The outlet valve of a helium pump is a spring-steel reed, 0.38 mm thick and 12 mm wide, on a flat bearing face. Something must clamp its root and limit how far it opens.

Measured from the M4 clamping screw:
- the 8 mm port lies at 34 mm, and the reed's tip at 40 mm;
- a 3 mm pin stands 7.5 mm behind the screw, 2.6 mm proud of the face;
- the reed is to bend freely from 7 mm onward;
- a hub, 41 mm across, is centred 17.7 mm along this line and 28.2 mm beside it, and a cover's wall runs round that centre at 46 mm radius.

The cover's ceiling is 8.8 mm above the face; the screw's head and lock washer take 5.8 mm of that. The open gap round the port must be no smaller than the port, and the reed's bending stress must stay below 400 MPa. The reed strikes 48 times a second; allow 5 N at the port. The place is full of oil and helium. 400 are needed yearly.

The slope decides both flow and reed life. Past the port the bent reed runs on straight, so its tip meets the stop first. At 5° from the 7 mm line, the tip can rise 33 × tan 5° = 2.89 mm, and the reed then lifts 2.89 / (1 + 1.5 × 6 / 27) = 2.17 mm over the port. The gap round it is π × 8 × 2.17 = 54.5 mm², against 50 mm² for the port, and the reed bends with 1.5 × 210,000 × 0.38 × 2.17 / 27² = 356 MPa. That takes 3.8 N; the rest of the 5 N adds 12 MPa. At 4° the gap would be only 44 mm²; at 6° the reed would bear 427 MPa.

I use 1.9 mm mild steel sheet. It is five times as thick as the reed, so 125 times as stiff, and 5 N at the port bend it by about 0.03 mm. With reed, washer and screw head the stack is 8.1 mm high. Sheet of 3 mm would hit the ceiling.

The strip is 12 mm wide, as the reed is, and backs it to the tip. Holes of 4.1 and 3.15 mm fit screw and pin, so it cannot turn off the port. It is laser cut, bent once and tumbled, and stays bare in the oil.

CAD program (build123d, mm):

```python
"""Reed stop."""

import math
from build123d import *

UP = (0, 0, 1)
CUT = Mode.SUBTRACT
THIN, MEDIUM, THICK = 1.52, 1.9, 3.04  # steel sheet
BEND_R = {THIN: 1.5, MEDIUM: 2, THICK: 3}  # inside radius
REED_W = 12
REED_L = 34
REED_ROOT = 7
REED_LIFT = 5
REED_PIN_X = -7.5
REED_PIN_HOLE = 3.15
REED_TAIL = 11.5
REED_HOLE_D = 4.1


def holes(d, places, z0, z1):
    with Locations([(*at, (z0 + z1) / 2) for at in places]):
        Cylinder(d / 2, z1 - z0, mode=CUT)


def fold(plane, line, t, start, end, r=None):
    """Folded sheet: line is the middle of its section on the plane; it runs from start to end along the plane's normal."""
    middle = (r or BEND_R[t]) + t / 2
    with BuildSketch(plane.offset(start), mode=Mode.PRIVATE) as section:
        with BuildLine(mode=Mode.PRIVATE) as path:
            FilletPolyline(*line, radius=middle)
        for edge in path.edges():
            sides = [[round(edge @ k + (edge % k).cross(Vector(UP)) * side, 6) for k in (0, 0.5, 1)] for side in (t / 2, -t / 2)]
            with BuildLine():
                for a, b, c in sides:
                    Line(a, c) if edge.geom_type == GeomType.LINE else ThreePointArc(a, b, c)
                Line(sides[0][0], sides[1][0])
                Line(sides[0][2], sides[1][2])
            make_face()
    extrude(section.sketch, end - start, dir=plane.z_dir)


def reed_holes(t):
    holes(REED_HOLE_D, [(0, 0)], 0, t)
    holes(REED_PIN_HOLE, [(REED_PIN_X, 0)], 0, t)


reach = REED_L + REED_W / 2 - REED_ROOT
with BuildPart() as stop:
    fold(Plane.XZ, [(-REED_TAIL, MEDIUM / 2), (REED_ROOT, MEDIUM / 2), (REED_ROOT + reach, MEDIUM / 2 + reach * math.tan(math.radians(REED_LIFT)))], MEDIUM, -REED_W / 2, REED_W / 2)
    reed_holes(MEDIUM)

result = stop.part
```
